The blown HDPE tank of a spraying drone has a plain round collar on its roof, 48 mm outside, with its bore sized to 44 mm for the top 4 mm. The collar needs a threaded mouth for the cap that lets air in. With the collar's top as datum, the cap has a 48 x 3 mm internal thread, a skirt 20 mm deep, and a flat seal that covers 37.4 to 44.4 mm diameter and is 1.7 mm thick when tightened; the skirt must not touch the collar. Keep at least 35 mm clear for rinsing and inspection. The joint to the tank must stay tight against pesticide for the tank's life. One tank per aircraft, 8,000 aircraft a year.

The collar keeps only 2 mm of wall at its mouth, and a 3 mm pitch thread cuts about 1.8 mm deep, so the thread needs a thicker piece of its own. It is HDPE like the tank, so that the two can be spin-welded with no glue or gasket.

The neck is turned from thick-walled tube, which gives a true thread and a flat mouth. It stands 24 mm above the collar. With the seal at 1.7 mm, the cap's skirt stops 5.7 mm short of the collar.

The thread sets this height. The cap is threaded to its rim, which comes 18.3 mm below the mouth, so the neck's thread must run about 21 mm down. On a neck of 20 mm it would break out through the shoulder that is welded to the collar. There it would leave only about 0.2 mm of the 2 mm wide weld in places, which can't be trusted to stay tight. At 24 mm the thread ends 21 mm below the mouth, the last 3 mm stay plain at 48 mm, and the weld keeps its full width.

The wall is 4.5 mm, which leaves about 2.7 mm under the thread and a 39 mm opening. The mouth gives the seal a flat land from 39 to 44.4 mm.

Below, a 43.9 mm spigot enters the collar by 3 mm and centres the neck while it spins. The fourth millimetre of the seat is room for melt. Mouth and spigot have 0.8 mm chamfers.

CAD program (CadQuery, mm):

```python
"""Vent neck."""

import cadquery as cq

# its thread ends 21 below the mouth; the last 3 above the weld stay plain
VENT_D = 48
VENT_COLLAR = 519
VENT_END = 543
NECK_WALL = 4.5
NECK_SPIGOT = 3
COLLAR_WALL = 2


def neck_profile(d, collar, end):
    """z = 0 is the mouth."""
    r, length, spigot = d / 2, abs(end - collar), d / 2 - COLLAR_WALL - 0.05
    return [
        (r - 0.8, 0),
        (r, -0.8),
        (r, -length),
        (spigot, -length),
        (spigot, 0.8 - length - NECK_SPIGOT),
        (spigot - 0.8, -length - NECK_SPIGOT),
    ]


profile, bore = neck_profile(VENT_D, VENT_COLLAR, VENT_END), VENT_D / 2 - NECK_WALL

result = (
    cq.Workplane("XZ")
    .polyline([*profile, (bore, profile[-1][1]), (bore, 0)])
    .close()
    .revolve(360, (0, 0, 0), (0, 1, 0))
)
```
